This part closes the top of a counterweight that slides on a 50 mm square post, and two ballast bars of 3.1 kg each hang from it. Taking the post's axis as datum, it rests on four tie rods with M6 threads at (±48, ±48), on the top edge of a steel wall at x 55 to 60 and on a 12 mm plastic guide plate; the bars have M6 threads at (±14, ±44), 13 mm below it on steel sleeves, and a lift chain passes with its near edge at x 62.5. Should a limit switch fail, an 11 mm buffer at x 36, y 0 presses down on it with up to 1,000 N; the work is indoors and the need is 250 a year.

The part is a flat plate with holes, so it is laser-cut from 4 mm S235 and zinc-plated. The ballast's 61 N hangs close to the tie rods and hardly loads it. The buffer's 1,000 N lands between two rods, 96 mm apart. A strip 33 mm wide, held at both ends by its bolts, would see 1,000 x 96 / 8 / 88 = 136 MPa, and the wall beside it takes part of that.

The outline is 120 mm square, which stays 2.5 mm clear of the chain. The window is 54 mm square, 2 mm clear of the post all round, so the lid never rubs on it. It also leaves solid plate from x 27 to 60, on which the whole buffer lands.

All eight holes are 6.6 mm for M6. With 4 mm of plate, M6 x 16 bolts enter the rods by 12 mm and M6 x 30 bolts enter the ballast by 13 mm.

CAD program (FreeCAD, mm):

```python
"""Slider lid."""

import FreeCAD as App
import Part
from FreeCAD import Vector

CLEAR = {3: 3.4, 4: 4.5, 5: 5.5, 6: 6.6, 8: 9, 10: 11}  # ISO 273 medium
POST = 50
POST_TOP = 2001
SLIDER = 120
LID_T = 4
TIE_AT = 48
INNER_BALLAST_Y = 44
INNER_BALLAST_X = 14
TIES = [(i * TIE_AT, j * TIE_AT) for i in (-1, 1) for j in (-1, 1)]
BALLAST_BOLTS = [(i * INNER_BALLAST_X, j * INNER_BALLAST_Y) for j in (-1, 1) for i in (-1, 1)]


def pierce(shape, d, spots):
    """Holes right through, along z."""
    return shape.cut([Part.makeCylinder(d / 2, 2 * POST_TOP, Vector(x, y, -POST_TOP)) for x, y in spots])


def block(x0, x1, y0, y1, z, thickness, r):
    """A box with its upright edges rounded to r."""
    box = Part.makeBox(x1 - x0, y1 - y0, thickness, Vector(x0, y0, z))
    return box.makeFillet(r, [e for e in box.Edges if e.BoundBox.ZLength > thickness / 2])


def post_window(shape, z, thickness, play, r):
    half = POST / 2 + play
    return shape.cut(block(-half, half, -half, half, z, thickness, r))


half = SLIDER / 2
lid = block(-half, half, -half, half, 0, LID_T, 4)
lid = post_window(lid, 0, LID_T, 2, 5)
lid = pierce(lid, CLEAR[6], TIES + BALLAST_BOLTS)

result = lid
Part.show(result)
```
